- Job: hold the end of a welding wire conduit above the wire spool on a robot, so that wire runs off freely.
- Datum: the spool's axis, where it meets the rear face of an upright bracket plate.
- Fixing: against that rear face, by four M8 screws on a 56 mm circle, at 45° to the vertical. They pass on through the plate into the spool holder.
- Spool: 274 mm across and 100 mm wide, starting 24 mm in front of the datum face.
- Conduit fitting: M16 thread, vertical, with a 22 mm hexagon nut below. Its seat is 489 mm above the axis, 91 mm toward the robot's front and 94 mm out over the spool.
- Load: a 150 N pull by hand at the top, along the spool's axis.
- Welding shop, 300 a year.

The fitting hangs over the spool while the fixing is behind it, so the part has to rise behind the spool and then reach forward over it. One strip of 8 mm S355, laser cut and bent once, does both.

The foot is 90 mm wide round the four screws. Above the spool's edge the bar is 32 mm wide and leans 8° toward the front, which covers most of the 91 mm offset. The head makes up the rest and ends in a rounded eye of 17 mm radius with a 16.5 mm hole.

The weakest section is where the narrow bar begins, 352 mm below the top. The pull gives 150 × 352 = 52,800 N·mm. Divided by 32 × 8² / 6 = 341 mm³, that is 155 MPa, under half the steel's yield. The straight bar alone gives about 8 mm there, which a wire guide can accept.

The inside bend radius is 18 mm. The least for 8 mm S355 is 16 mm with the bend line across the rolling direction, but 20 mm along it, so the blank's length must follow the rolling direction.

CAD program (build123d, mm):

```python
"""Mast. The origin is on the spool's axis at the bar's rear face, 8 mm behind the brief's datum; X points to the robot's rear, Y up and Z toward the spool."""

import math
from build123d import *

CLEAR = {3: 3.4, 4: 4.5, 5: 5.5, 6: 6.6, 8: 9, 10: 11, 12: 13.5, 16: 18}
NORMAL = {"+X": (1, 0, 0), "-X": (-1, 0, 0), "+Y": (0, 1, 0), "-Y": (0, -1, 0), "+Z": (0, 0, 1), "-Z": (0, 0, -1)}


def facing(way, x=0, y=0, z=0):
    """The plane through a point that looks along +X, -Y and so on."""
    return Plane((x, y, z), (0, 1, 0) if way[1] == "X" else (1, 0, 0), NORMAL[way])


def ring(pcd, count, start=0):
    return [(pcd / 2 * math.cos(a), pcd / 2 * math.sin(a)) for a in (math.radians(start + 360 * k / count) for k in range(count))]


SPOOL_D = 274
SPOOL_Z = 406
SHELF_T = 8
HOLDER_R = 45
SPINDLE_HOLES = ring(56, 4, 45)
MAST_T, MAST_W, MAST_Z, MAST_LEAN = 8, 32, 895, 8
MAST_BEND = 18  # enough for this steel with the bend line across the rolling direction
FITTING_AHEAD, FITTING_OUT, FITTING_D = 91, 86, 16  # over the spool's outer half; FITTING_OUT counts from the bracket plate's front face


def segments(points, closed=True):
    """Lines and arcs (start, end, middle or None) through corners (u, v) or (u, v, radius); a negative radius is a chamfer."""
    ends = []
    for k, corner in enumerate(points):
        here, size = Vector(*corner[:2]), corner[2] if len(corner) > 2 else 0
        if not size:
            ends.append((here, here, None))
            continue
        back, on = ((Vector(*points[j % len(points)][:2]) - here).normalized() for j in (k - 1, k + 1))
        half = math.acos(back.dot(on)) / 2
        leg = size / math.tan(half) if size > 0 else -size
        ends.append((here + back * leg, here + on * leg, here + (back + on).normalized() * (size / math.sin(half) - size) if size > 0 else None))
    links = [(a[1], b[0], None) for a, b in zip(ends, ends[1:] + ends[:1])]
    path = [part for pair in zip(ends, links) for part in pair][: None if closed else -1]
    return [(a, b, middle) for a, b, middle in path if (b - a).length > 1e-6]


def outline(points, plane=Plane.XY):
    with BuildSketch(plane) as sketch:
        with BuildLine():
            for a, b, middle in segments(points):
                Line(a, b) if middle is None else ThreePointArc(a, middle, b)
        make_face()
    return sketch.sketch


def flat(points, holes=(), windows=()):
    """A blank: its outline, round holes (diameter, places) and other cut-outs."""
    with BuildSketch() as blank:
        add(outline(points))
        for d, places in holes:
            with Locations(*places):
                Circle(d / 2, mode=Mode.SUBTRACT)
        for window in windows:
            add(outline(window), mode=Mode.SUBTRACT)
    return blank.sketch


def bend_section(thickness, radius, plane):
    """A quarter ring that leaves the floor at the plane's origin and turns up, toward +x."""
    with BuildSketch(plane) as quarter:
        with Locations((0, thickness + radius)):
            Circle(thickness + radius)
            Circle(radius, mode=Mode.SUBTRACT)
        Rectangle(thickness + radius, thickness + radius, align=(Align.MIN, Align.MIN), mode=Mode.INTERSECT)
    return quarter.sketch


MAST_ROOT = MAST_Z - SPOOL_Z - MAST_T - MAST_BEND  # where the head's bend begins


def mast_edge(side, height):
    return side * MAST_W / 2 - height * math.tan(math.radians(MAST_LEAN)), height


def mast_bar():
    """From the spindle: x toward the robot's rear, y up. Behind the spool it widens to a foot."""
    waist = SPOOL_D / 2
    foot = [(-HOLDER_R, 44, 30), (-HOLDER_R, -HOLDER_R, HOLDER_R), (HOLDER_R, -HOLDER_R, HOLDER_R), (HOLDER_R, 24, 30)]
    return flat([*foot, (*mast_edge(1, waist), 60), mast_edge(1, MAST_ROOT), mast_edge(-1, MAST_ROOT), (*mast_edge(-1, waist), 60)], [(CLEAR[8], SPINDLE_HOLES)])


def mast_head():
    """Seen from below: x, and the way out over the spool."""
    low, x, out, r = MAST_T + MAST_BEND, -FITTING_AHEAD, FITTING_OUT + SHELF_T + MAST_T, FITTING_D + 1
    front, rear = (mast_edge(side, MAST_ROOT)[0] for side in (-1, 1))
    return flat([(front, low), (rear, low), (x + r, out - 6, 8), (x + r, out + r, r), (x - r, out + r, r), (x - r, out - 8, 12)], [(FITTING_D + 0.5, [(x, out)])])


with BuildPart() as mast:
    extrude(mast_bar(), amount=MAST_T, dir=(0, 0, 1))
    extrude(bend_section(MAST_T, MAST_BEND, facing("+X", *mast_edge(-1, MAST_ROOT))), amount=MAST_W, dir=(1, 0, 0))
    extrude(Plane.XZ.offset(SPOOL_Z - MAST_Z) * mast_head(), amount=MAST_T, dir=(0, -1, 0))

result = mast.part
```
